It closes a joint's motor and carries the driver. z = 0: the board's upper face, which rests on you.

- Housing: 96 mm outside, 92 inside, rim at z = 7; eight radial M2 at z = 9.2 from 22.5°.
- Rotor: disc, 84 mm, from z = 8.2; ring from z = 11.6; an 11 mm tail passes down the axis.
- Board: four M2.5 on 64.4 mm from 65°. Cover: four more from 82°; bore 73 mm, rim at z = 6.
- Transistors, 1 mm high, give 5 W at peak into a 19 × 18 mm pad, 1.5 mm thick, squeezed by 0.25; centre 17.1 mm out at 61.6°, long side along 69°.
- Five leads come down the housing wall at 123°, outside a sheet tongue (45.2 mm out, 12.8 wide, ending at z = 9), then turn inwards below you. Their cover takes M2 at 106° and 140° on 88.6 mm.

1,000 a year.

The plate is a heat path as well as a lid, so it is 6061-T6, turned from both ends, milled and anodised black. Only 2.2 mm lies between the cover's rim and the rotor; the 1.5 mm web leaves 0.7 mm clear. A 13 mm hole passes the tail.

A spigot, 91.9 mm across and 4 mm deep, centres it in the housing. Its wall is 3.35 mm thick for the radial M2 threads.

Underneath, four bosses reach down to the board. Each holds one board thread and one cover thread, and their outer faces, 72.9 mm across, centre the cover. A pedestal stops at z = 2.25, where the pad is squeezed to 1.25 mm over the transistors.

The leads' slot is 9 mm wide and open to the rim, so they are bent in and not threaded through. A flat on the spigot holds the tongue's end off the rotor.

The model, in build123d:

```python
"""Rear plate. Its own z = 0 is the board's upper face; the levels named _Z count from the driver cover's underside, 9.5 mm lower."""

import math
from build123d import *

SEAM_Z = 16.5  # housing on rear plate
PLATE_Z = 15.5  # rear plate on driver cover
EDGE = 0.2  # broken edge
LEAD_IN = 0.4  # on bores, seats and spigots
PLATE_SLIP = 0.1  # off the rear plate's spigot
MOUTH = 0.4  # a tapped hole's chamfer, over its diameter
DRUM_D = 96
DRUM_BORE_D = 92
MOUNT_COUNT = 8
MOUNT_PITCH = 360 / MOUNT_COUNT
RADIAL_Z, RADIAL_COUNT, RADIAL_M, RADIAL_L = 18.7, 8, 2, 5
RADIAL_ANGLE = MOUNT_PITCH / 2
YOKE_D = 89.4
LEAD_ANGLE = 123
LEAD_BEND = 4.5
TONGUE_X = YOKE_D / 2 + 0.5
TONGUE_W = 12.8
RUN_Z = 14  # the leads' middles under the rear plate
TONGUE_Z = RUN_Z + LEAD_BEND
SPIGOT_FLAT, SPIGOT_FLAT_Z = TONGUE_X - 0.05, TONGUE_Z - 0.5  # holds the tongue's end off the rotor
PASS_FROM, PASS_W, PASS_R = 43.6, 9, 2.2  # in the rear plate, open to its rim: nothing is threaded through
CAP_SPREAD = 17
CAP_PCD = 88.6
CAP_M = 2
PLATE_TOP_Z, SPIGOT_Z, SPIGOT_BORE_D, PLATE_HOLE_D = 17, 20.5, 85.2, 13
PLATE_EDGE = 0.5
COVER_BORE_D = 73
BOSSES, BOSS_PCD, BOSS_M = 4, 64.4, 2.5
BOARD_SCREW_ANGLE, COVER_SCREW_ANGLE = -4, 13  # in the board's frame
BOSS_FROM, BOSS_W, BOSS_R = 28.4, 16.4, 3
PEDESTAL_X, PEDESTAL_Y = 7.3, (-11.7, 13)  # takes the transistors' heat
BOARD_Z = 7.5
BOARD_T = 2
BOARD_TOP_Z = BOARD_Z + BOARD_T
BOARD_ANGLE = 69
FET_H = 1
PAD_T = 1.5
PAD_SQUEEZE = 0.25
PEDESTAL_Z = BOARD_TOP_Z + FET_H + PAD_T - PAD_SQUEEZE


def polar(radius, angle, across=0):
    """The point at that radius and angle, moved across the ray to its left."""
    c, s = math.cos(math.radians(angle)), math.sin(math.radians(angle))
    return radius * c - across * s, radius * s + across * c


def ring_of(count, first=0):
    return [first + k * 360 / count for k in range(count)]


def at(level, angle=0, radius=0, across=0):
    """A place at that level and radius, with its x axis pointing outward."""
    return Location((*polar(radius, angle, across), level), (0, 0, angle))


def chamfered(corners):
    """(diameter, level) points of a turned outline; a third number chamfers that corner."""
    points = []
    for k, (d, z, *size) in enumerate(corners):
        for other in (corners[k - 1], corners[(k + 1) % len(corners)]) if size else ():
            share = size[0] / math.hypot((other[0] - d) / 2, other[1] - z)
            points.append((d + (other[0] - d) * share, z + (other[1] - z) * share))
        points += [] if size else [(d, z)]
    return points


def half_section(corners, datum=0):
    """The sketch of a turned piece whose own z = 0 lies at the level datum."""
    with BuildSketch(Plane.XZ) as sketch:
        Polygon(*[(d / 2, z - datum) for d, z in chamfered(corners)], align=None)
    return sketch.sketch


def radial_place(angle, level, radius):
    """A place on the drum with its z axis pointing outward."""
    return at(level, angle, radius) * Rot(0, 90, 0)


def bay(start, end, width, corner, across=0):
    """A rounded rectangle along +x."""
    with BuildSketch() as sketch:
        with Locations(((start + end) / 2, across)):
            RectangleRounded(end - start, width, corner)
    return sketch.sketch


SPIGOT_D, BOSS_D = DRUM_BORE_D - PLATE_SLIP, COVER_BORE_D - 0.1
BOSS_ANGLE = BOARD_ANGLE + (BOARD_SCREW_ANGLE + COVER_SCREW_ANGLE) / 2
BOSS_HOLE_ANGLES = [a for first in (BOARD_SCREW_ANGLE, COVER_SCREW_ANGLE) for a in ring_of(BOSSES, BOARD_ANGLE + first)]


def boss_outline():
    return bay(BOSS_FROM, DRUM_D / 2 - 6, BOSS_W, BOSS_R)


def pedestal_outline():
    return bay(PEDESTAL_X, DRUM_D / 2 - 6, PEDESTAL_Y[1] - PEDESTAL_Y[0], BOSS_R, sum(PEDESTAL_Y) / 2)


def pass_outline():
    return bay(PASS_FROM, DRUM_D / 2 + 3 * PASS_R, PASS_W, PASS_R)


with BuildPart() as plate:
    # four bosses carry the board and centre the cover, and a pedestal meets the thermal pad
    with BuildSketch():
        with PolarLocations(0, BOSSES, BOSS_ANGLE):
            add(boss_outline())
    extrude(amount=PLATE_Z - BOARD_TOP_Z)
    with BuildSketch(Plane.XY.offset(PEDESTAL_Z - BOARD_TOP_Z)):
        add(pedestal_outline(), rotation=BOARD_ANGLE)
    extrude(amount=PLATE_Z - PEDESTAL_Z)
    revolve(half_section([(0, BOARD_TOP_Z), (BOSS_D, BOARD_TOP_Z, LEAD_IN), (BOSS_D, PLATE_Z), (0, PLATE_Z)], BOARD_TOP_Z), Axis.Z, mode=Mode.INTERSECT)
    revolve(half_section([(PLATE_HOLE_D, PLATE_Z), (DRUM_D, PLATE_Z, PLATE_EDGE), (DRUM_D, SEAM_Z, EDGE / 2), (SPIGOT_D, SEAM_Z), (SPIGOT_D, SPIGOT_Z, LEAD_IN), (SPIGOT_BORE_D, SPIGOT_Z, EDGE),
                          (SPIGOT_BORE_D, PLATE_TOP_Z), (PLATE_HOLE_D, PLATE_TOP_Z, EDGE)], BOARD_TOP_Z), Axis.Z)
    with Locations([at(0, a, BOSS_PCD / 2) * Rot(180, 0, 0) for a in BOSS_HOLE_ANGLES]):
        CounterSinkHole(BOSS_M / 2, (BOSS_M + MOUTH) / 2, counter_sink_angle=90)
    with Locations([radial_place(a, RADIAL_Z - BOARD_TOP_Z, SPIGOT_D / 2) for a in ring_of(RADIAL_COUNT, RADIAL_ANGLE)]):
        Hole(RADIAL_M / 2, RADIAL_L)
    # the leads' pass with its chamfer, the flat behind the guard's tongue, and the lead cover's threads
    with BuildSketch(Plane.XY.offset(PLATE_Z - BOARD_TOP_Z)) as mouth:
        add(pass_outline(), rotation=LEAD_ANGLE)
    extrude(amount=SPIGOT_Z - PLATE_Z, mode=Mode.SUBTRACT)
    extrude(mouth.sketch.moved(Pos(Z=LEAD_IN)), LEAD_IN, dir=(0, 0, -1), taper=-45, mode=Mode.SUBTRACT)
    with BuildSketch(Plane.XZ.rotated((0, 0, LEAD_ANGLE))):
        with Locations((SPIGOT_FLAT, SPIGOT_Z - BOARD_TOP_Z)):
            Polygon((-LEAD_IN, 0), (0, -LEAD_IN), (0, SPIGOT_FLAT_Z - SPIGOT_Z), (1, SPIGOT_FLAT_Z - SPIGOT_Z), (1, 0), align=None)
    extrude(amount=TONGUE_W, both=True, mode=Mode.SUBTRACT)
    with Locations([at(PLATE_Z - BOARD_TOP_Z, LEAD_ANGLE + a, CAP_PCD / 2) * Rot(180, 0, 0) for a in (-CAP_SPREAD, CAP_SPREAD)]):
        CounterSinkHole(CAP_M / 2, (CAP_M + MOUTH) / 2, counter_sink_angle=90)

result = plate.part
```
